This pivot carries a fuse holder and its 100 A, and lets it fold and drop. Datum: pivot axis, closed; x toward the fuse tube, z up.

- Hinge: open-topped 13.8 mm slots in cheeks 31.5 to 37.5 mm either side. Concave shoulders, radius 19.7 mm, 27 to 31.5 mm out, span 120° to 150° from x. They must take upward recoil, and free the pivot at 147° of swing.
- Sprung fingers, 9 mm wide, press forward at x −14, y ±21.5; their push must help folding.
- Tube's fork: 18.6 mm gap, 6 mm pin at x 10, z 27. Below it the tube's tooth, 14 mm wide, stops against the pivot at x 6.5; an 8.7 mm dropout spring, seated on the cable bolt's point, pushes it away.
- Release lever (flipper): 26 mm wide, on an 8 mm shaft at the datum. Its spring, 13.1 mm across, coils round the shaft and bears on the pivot at x −6.55.
- Fuse cable: 6.35 mm, arriving at z −14; clamped from behind by a 3/8-16 bolt at z 13.5 with a 23 mm washer.
- A 13 mm hookstick prong lifts the holder out.
- Outdoors, 30 years; 100,000 a year.

Nearly every moving part of the holder meets here, from several directions. Investment casting in CuSn12 bronze, from a wax die with slides, forms the undercut gap, keyhole and cable notch in one piece. Bores and cable seat are then machined, and the part is silvered.

The 13 mm stubs turn in open slots, so drums of 19 mm radius hold them down, 0.7 mm under the hinge's shoulders. The drums span 112° to 170°, and 147° of swing turns them clear.

The fingers press on cams whose contact lies 8.5 mm above the axis, so their push turns the trunnion the way it folds. A 27 mm gap between the cams takes the release lever. The 17 mm eye leaves 0.8 mm a side in the fork.

The cable bends over a saddle of 12 mm radius to a seat 24 mm wide, whose two lips keep the strands under the washer. Above it, a 15 mm keyhole takes the prong.

CAD program (build123d, mm):

```python
"""Trunnion."""

from build123d import *

BOLT_D = 3 / 8 * IN
STUB_D, STUB_END, STUB_PLAY, STUB_BORE, STUB_HOLLOW = 13, 38, 0.8, 9, 5
CHEEK_IN = 31.5
DRUM_R, DRUM_NOSE, DRUM_ARC, DRUM_IN, DRUM_OUT = 19, 13, (112, 170), 27, CHEEK_IN - STUB_PLAY
CAM_R, CAM_AT, CAM_IN, HUB_R = 9, (-5, 8.5), 13.5, 8
TOGGLE = (10, 27)
TOGGLE_D = 6
EYE_R = 6.5
EYE_W = 17
TOOTH_X = 6.5
TOOTH_W = 14
ABUTMENT_Z = 19
CABLE_GUIDE = [(-29, 2), (-29, -4), (-32.5, -4, 1), (-30, -12, 3), (-22.5, -12, 1), (-22.5, -6, 1), (-24.5, -3, 2)]
BAND = [*CABLE_GUIDE, (-24.5, 34, 4), (-15, 46, 3), (1, 39, 4), (6, 28),
        (12, 31), (3.5, 42.5, 5), (-16, 51, 2), (-28, 35.5, 5), (-28, 25.5), (-33, 23.5, 1), (-33, 4.5, 1)]
BAND_W, BAND_NECK, KEYHOLE_Z, KEYHOLE_D = 28, 7, 33.5, 15
SPINE = [(-14, 4), (TOOTH_X, 4), (TOOTH_X, ABUTMENT_Z), TOGGLE, (5, 31), (-2, 21, 4), (-14, 21)]
TOE_X, TOE_H = 10.5, 11
CAM_TOE = [(0, 0), (TOE_X, 0, 1), (TOE_X, TOE_H, 1), (-1, 16.5)]
BOSS_X, BOSS_Z, BOSS_D, BOSS_FLOOR, WEB_X, CABLE_SEAT_W = -30, 13.5, 17, 7.5, -8, 24
SADDLE_Y, SADDLE_Z, SADDLE_R, SADDLE_W = 4, 2, 12, 9  # off the middle, toward the side where the wrap begins
SADDLE_X = BOSS_X + SADDLE_R
SHAFT_SEAT = 7.98
COIL_WIRE = 1.9
COIL_R = 5.6
ANVIL_X, ANVIL_Z, GAP_TOP = -COIL_R - COIL_WIRE / 2, 4, 11


def outline(*corners):
    with BuildSketch() as sketch:
        Polygon(*[c[:2] for c in corners])
        for x, y, radius in (c for c in corners if len(c) > 2):
            fillet(sketch.vertices().sort_by_distance((x, y, 0))[0], radius)
    return sketch.sketch


def rod(diameter, start, end, plane=Plane.XY, at=(0, 0)):
    """A cylinder square to a plane, between two heights."""
    return plane * Pos(*at) * Solid.make_cylinder(diameter / 2, end - start, Plane.XY.offset(start))


def block(x, y, z):
    """A box between pairs of limits."""
    return Solid.make_box(x[1] - x[0], y[1] - y[0], z[1] - z[0], Plane((x[0], y[0], z[0])))


def trunnion_gap():
    """Room for the flipper between the cams; its back is the flipper spring's anvil, its front the tooth's abutment."""
    with BuildPart() as part:
        with BuildSketch(Plane.XZ):
            add(outline((-22, -35), (20, -35), (20, ABUTMENT_Z), (TOOTH_X, ABUTMENT_Z), (TOOTH_X, GAP_TOP), (ANVIL_X, GAP_TOP, 0.8),
                        (ANVIL_X, ANVIL_Z), (-14.5, 0.3), (-22, 0.3)))
        extrude(amount=CAM_IN, both=True)
        add(block((ANVIL_X, TOOTH_X), (-TOOTH_W / 2, TOOTH_W / 2), (BOSS_FLOOR, GAP_TOP)), mode=Mode.SUBTRACT)
    return part.part


def trunnion_windows():
    with BuildPart() as part:
        # The cable's notch: its floor is a grooved saddle, which keeps the cable off the flipper's spring
        with BuildSketch(Plane.XZ.offset(-SADDLE_Y)):
            Polygon((-58, -18), (SADDLE_X, -18), (SADDLE_X, -2), (-58, -2))
            with Locations((SADDLE_X, SADDLE_Z)):
                Circle(SADDLE_R, mode=Mode.SUBTRACT)
        extrude(amount=SADDLE_W / 2, both=True)
        fillet(part.edges().filter_by(GeomType.CIRCLE), 3.5)
        # The hookstick's keyhole
        with BuildSketch(Plane.YZ.offset(-18)):
            with Locations((0, KEYHOLE_Z)):
                Circle(KEYHOLE_D / 2)
            SlotCenterPoint((0, 40), (0, 42.5), 9)
        extrude(amount=-40)
    return part.part


def trunnion_body():
    with BuildPart() as part:
        # Lifting band: wide at the back, a narrow strap toward the eye
        with BuildSketch(Plane.XZ):
            add(outline(*BAND))
        extrude(amount=BAND_W / 2, both=True)
        with BuildSketch():
            add(outline((-14, BAND_W / 2), (-9, BAND_NECK / 2, 8), (20, BAND_NECK / 2), (20, BAND_W / 2)))
            mirror(about=Plane.XZ)
        extrude(amount=60, mode=Mode.SUBTRACT)
        with BuildSketch(Plane.XZ):
            with Locations(TOGGLE):
                Circle(EYE_R)
            add(outline(*SPINE))
        extrude(amount=EYE_W / 2, both=True)
        add(rod(BOSS_D, BOSS_X, -12, Plane.YZ, (0, BOSS_Z)))
        add(block((BOSS_X, WEB_X), (-BAND_W / 2, BAND_W / 2), (CAM_AT[1], DRUM_R)))
        # Eccentric contact faces: the fingers' push helps to fold the toggle, and they leave the fingers as it folds
        with BuildSketch(Plane.XZ):
            with Locations(CAM_AT):
                Circle(CAM_R)
            Circle(HUB_R)
            add(outline(*CAM_TOE))
        extrude(amount=DRUM_OUT, both=True)
        # Drums, true to the stubs over their arc; their noses draw a lifted stub down as the tube closes
        with BuildSketch(Plane.XZ.offset(DRUM_IN), Plane.XZ.offset(-DRUM_OUT)):
            Circle(DRUM_R)
            Polygon((0, 0), *[Vector(2 * DRUM_R, 0).rotate(Axis.Z, angle) for angle in DRUM_ARC], mode=Mode.INTERSECT)
            with Locations(*[Vector(DRUM_R - DRUM_NOSE, 0).rotate(Axis.Z, angle) for angle in DRUM_ARC]):
                Circle(DRUM_NOSE)
        extrude(amount=DRUM_OUT - DRUM_IN)
        add(rod(STUB_D, -STUB_END, STUB_END, Plane.XZ))
        fillet(part.edges(Select.NEW), 0.8)
        add([rod(STUB_BORE, y, y + STUB_HOLLOW, Plane.XZ) for y in (-STUB_END, STUB_END - STUB_HOLLOW)], mode=Mode.SUBTRACT)
        add([trunnion_gap(), trunnion_windows()], mode=Mode.SUBTRACT)
    return part.part


with BuildPart() as part:
    add(trunnion_body())
    for at, diameter in (((0, 0), SHAFT_SEAT), (TOGGLE, TOGGLE_D)):
        with Locations(Plane.XZ), Locations(at):
            Hole(diameter / 2)
    # Tapped for the cable bolt behind, plain for the dropout spring in front
    add(rod(BOLT_D, BOSS_X, TOOTH_X, Plane.YZ, (0, BOSS_Z)), mode=Mode.SUBTRACT)
    # The cable's seat, between two lips that keep its strands in
    add(block((2 * BOSS_X, BOSS_X), (-CABLE_SEAT_W / 2, CABLE_SEAT_W / 2), (0, 2 * BOSS_Z)), mode=Mode.SUBTRACT)

result = part.part
```
